Under the brush of a split floor grommet, a half sheet has to stop air at up to 25 Pa from below, yet let through anything from one 6 mm cable to a full bundle. Heights are from the deck it lies on, radii from the hole's axis. The deck is open inside radius 47.8, with flats 40.8 from the axis at the seam's ends. Above the sheet, the brush's metal channel covers radius 49.9 to 54 at height 0.8, and a clamping ring covers 54.2 to 55.6 at 1.2. Eight 2.6 mm studs stand at radius 59, every 24° from −84° to 84°. Ribs 1.4 mm thick reach the deck beyond radius 56.6 at 0°, ±24° and ±72°, as do 8.5 mm posts at radius 61.5, ±50°. Like ribs at the studs' angles pass 1.4 mm above the deck, and reach it beyond radius 63.1. Walls stand within 1.75 mm of the seam beyond radius 49.9. It must meet UL 94 HB, at 60,000 a year.

A soft sheet with this many holes and thicknesses is best injection moulded, here in TPE of 70 Shore A. The hem is 1.4 mm thick, so the ring pinches it by 0.2 mm while the studs hold it against pull. The hem just fits under the ribs at the studs' angles and ends at radius 62.5, short of where they come down. Notches and holes clear the other ribs, the posts and the walls. Under the channel the sheet thins to 0.7 mm, and a small bead rises to 1.05 mm and is squeezed by 0.25 mm to close that path.

Five V-shaped scores make six flaps. They are open to radius 15 for thin bundles; beyond that a 0.25 mm web tears only as far as needed, and a 2 mm round pit at radius 45 stops the tear. A half hole of 2.5 mm radius takes the single cable.

The flaps taper from 1.7 mm at the root to 1 mm. At about 1.4 mm on average they weigh some 14 Pa, so the air helps to hold them up. Torn scores close but don't rejoin.

The part in CadQuery (millimetres):

```python
"""Membrane."""

import cadquery as cq
from math import radians, tan

SEAM = 0.1  # the hard mouldings stand back from the middle by this; the sheet reaches it
PLAY = 0.2  # between mouldings, a side
SCREW_R, SCREW_ANGLE = 61.5, 50
POST_D = 8.5
RIB_T = 1.4
SPOKE_PITCH = 12
SPOKE_ANGLES = [SPOKE_PITCH * i for i in (-6, -2, 0, 2, 6)]  # the bosses stand in for two more
STUD_ANGLES = [SPOKE_PITCH * i for i in range(-7, 8, 2)]  # each stud has a spoke too
STUD_D, STUD_R = 2.6, 59  # they pass through membrane and base, and are heat-staked
END_T = 1.6  # walls that close the flange and cap the brush
BACK_R = 54
BACK_LEG = 4.1
BACK_H = 3.8
SKIN_T, ROOT_T = 1, 1.7  # at the centre and at the flaps' roots, so that they carry their own weight
RIM_T, BEAD_R, BEAD_W, BEAD_H = 0.7, 52.2, 0.8, 0.35  # under the backing; the bead, drawn free, keeps it tight
HEM_R = 62.5
HEM_T = 1.4
NOTCH_R = 56  # the hem is unbroken up to here
STARTER_D = 5  # grips one data cable
SCORES, SCORE_R, SCORE_WEB = 5, 45, 0.25  # tear lines
SCORE_W, SCORE_FLANK = 0.2, 20  # at the floor; degrees a side
SLIT_R, STOP_D = 15, 2  # each is open this far, to start the tear, and ends in a round pit, to stop it
SEAT_R = BACK_R + PLAY
SEAT_X = SEAM + END_T + PLAY
MOUTH_R = BACK_R - BACK_LEG
LIP_R = MOUTH_R - PLAY


def slope(angle):
    return tan(radians(angle))


def polar(radius, angles):
    """Places on a circle, each turned to face outward."""
    return [cq.Location((0, 0, 0), (0, 0, 1), angle) * cq.Location((radius, 0, 0)) for angle in angles]


def score(floor, length):
    """A V groove along x, from the centre out."""
    flare = (ROOT_T - floor) * slope(SCORE_FLANK)
    return (
        cq.Workplane("YZ")
        .polyline([(-SCORE_W / 2, floor), (SCORE_W / 2, floor), (SCORE_W / 2 + flare, ROOT_T),
                   (-SCORE_W / 2 - flare, ROOT_T)])
        .close()
        .extrude(length)
    )


score_angles = [180 * i / (SCORES + 1) - 90 for i in range(1, SCORES + 1)]
membrane = (
    cq.Workplane(cq.Plane(origin=(0, 0, 0), xDir=(0, -1, 0), normal=(-1, 0, 0)))
    .polyline([(STARTER_D / 2, 0), (HEM_R, 0), (HEM_R, HEM_T), (SEAT_R, HEM_T), (BACK_R, RIM_T),
               (BEAD_R + BEAD_W / 2, RIM_T), (BEAD_R, RIM_T + BEAD_H), (BEAD_R - BEAD_W / 2, RIM_T),
               (MOUTH_R, RIM_T), (LIP_R, ROOT_T), (SCORE_R, ROOT_T), (STARTER_D / 2, SKIN_T)])
    .close()
    .revolve(180, (0, 0, 0), (0, 1, 0))
)

# Holes for the studs; notches for the spokes, the screw posts and the base's end walls
studs = cq.Workplane("XY").pushPoints(polar(STUD_R, STUD_ANGLES)).circle(STUD_D / 2).extrude(HEM_T)
spokes = (
    cq.Workplane("XY")
    .pushPoints(polar(HEM_R, SPOKE_ANGLES))
    .slot2D(2 * (HEM_R - NOTCH_R), 2 * RIB_T)
    .extrude(HEM_T)
)
posts = (
    cq.Workplane("XY")
    .pushPoints(polar(SCREW_R, (-SCREW_ANGLE, SCREW_ANGLE)))
    .circle(POST_D / 2 + PLAY)
    .extrude(HEM_T)
)
end_walls = (
    cq.Workplane("XY")
    .pushPoints([(0, LIP_R + HEM_R / 2), (0, -LIP_R - HEM_R / 2)])
    .box(2 * SEAT_X, HEM_R, 2 * BACK_H)
)
membrane = membrane.cut(studs).cut(spokes).cut(posts).cut(end_walls)

# Scores, which a bundle opens as far as it needs; the rest stays shut
groove = score(SCORE_WEB, SCORE_R)
slit = score(0, SLIT_R)
pit = cq.Workplane(obj=cq.Solid.makeCone(
    STOP_D / 2, STOP_D / 2 + ROOT_T * slope(SCORE_FLANK), ROOT_T, pnt=cq.Vector(SCORE_R, 0, SCORE_WEB)))
for angle in score_angles:
    for tool in (groove, slit, pit):
        membrane = membrane.cut(tool.rotate((0, 0, 0), (0, 0, 1), angle))

result = membrane
```
